When a winch raises a claw on a 2 mm cord, the claw's flat top must lift a sliding stop, which carries a switch cam and blocks the claw after 12 mm. Heights count from the lower face of a fixed guide, bored 18 mm up to 28 and then 10 mm up to 32: the claw meets the stop at −42, a return spring of 15 mm outside and 13.4 mm inside diameter presses down from the step at 28 and is 20 mm long at rest, an 8 mm retaining clip rests on the guide's top, and the cam, bored 8 mm, sits from 35.5 upward. The cord runs through the middle and must not fray, a winch that overruns pushes with up to 67 N, no oil is allowed above the prizes, and 200 are made yearly.

The cord rubs inside and the guide outside, both dry, so I turn the tube from black acetal. A 4 mm bore gives the 2 mm cord room. A cord that runs through under a swinging claw would fray on sharp mouths, so both mouths of the bore are rounded to a 1 mm radius and left smooth; at the narrow upper end that still leaves a flat 0.6 mm wide.

From the bottom, the body is 17.8 mm across and 50 mm long. At rest 8 mm of it sits in the 18 mm bore, and 20 mm when lifted. Its upper shoulder carries the spring.

A neck of 12 mm diameter rises another 8 mm inside the spring. It ends 12 mm below the guide's step and cannot enter the 10 mm hole, so it is the upper stop. Its ring bears 67 / (π / 4 x (12² − 10²)) = 1.9 MPa, little for acetal, and the spring is never crushed solid.

A 9.8 mm stem passes the guide's roof. A groove 1.05 mm wide, with an 8 mm root, takes the clip that hangs the tube. Above it a 10 mm spigot of 8.06 mm is a press fit in the cam, with a 0.4 mm lead-in.

The model, in build123d:

```python
"""Stop tube."""

from functools import cache
from build123d import *

ROD_Z = 1725
LEAD_IN = 0.4
GUIDE = (34, 24, 32)
GUIDE_Z = -102
STOP_D, STOP_NECK, STOP_STEM, STOP_BORE, STOP_LENGTHS, STOP_GROOVE = 17.8, 12, 9.8, 4, (50, 58, 77.5), (8, 1.05)  # groove for DIN 6799 8
STOP_SPIGOT = (8.06, 10)
STOP_MOUTH = 1  # radius at both mouths of the bore, left smooth for the cord
CLAW_Z = 1581
CUT = Mode.SUBTRACT


def rect(x0, x1, y0, y1, r=0, mode=Mode.ADD):
    with Locations(((x0 + x1) / 2, (y0 + y1) / 2)):
        if r:
            RectangleRounded(abs(x1 - x0), abs(y1 - y0), r, mode=mode)
        else:
            Rectangle(abs(x1 - x0), abs(y1 - y0), mode=mode)


STOP_CLIP_Z = GUIDE_Z + GUIDE[2] + ROD_Z - CLAW_Z
STOP_TOP = STOP_LENGTHS[2] + STOP_SPIGOT[1]


def stop_profile():
    (body, neck, stem), spigot = STOP_LENGTHS, STOP_SPIGOT[0] / 2
    return [(STOP_D / 2, 0), (STOP_D / 2, body), (STOP_NECK / 2, body), (STOP_NECK / 2, neck), (STOP_STEM / 2, neck), (STOP_STEM / 2, stem), (spigot, stem), (spigot, STOP_TOP - LEAD_IN),
            (spigot - LEAD_IN, STOP_TOP)]


@cache
def make_stop_tube():
    """Drawn upward from its lower end, which at rest lies 42 below the guide's lower face. The cord runs through it; the rising claw lifts it, and the switch cam on it."""
    with BuildPart() as part:
        with BuildSketch(Plane.XZ) as section:
            Polygon((STOP_BORE / 2, 0), *stop_profile(), (STOP_BORE / 2, STOP_TOP), align=None)
            fillet(section.vertices().group_by(Axis.X)[0], STOP_MOUTH)
            rect(STOP_GROOVE[0] / 2, STOP_D, STOP_CLIP_Z, STOP_CLIP_Z + STOP_GROOVE[1], mode=CUT)
        revolve(axis=Axis.Z)
    return part.part


result = make_stop_tube()
```
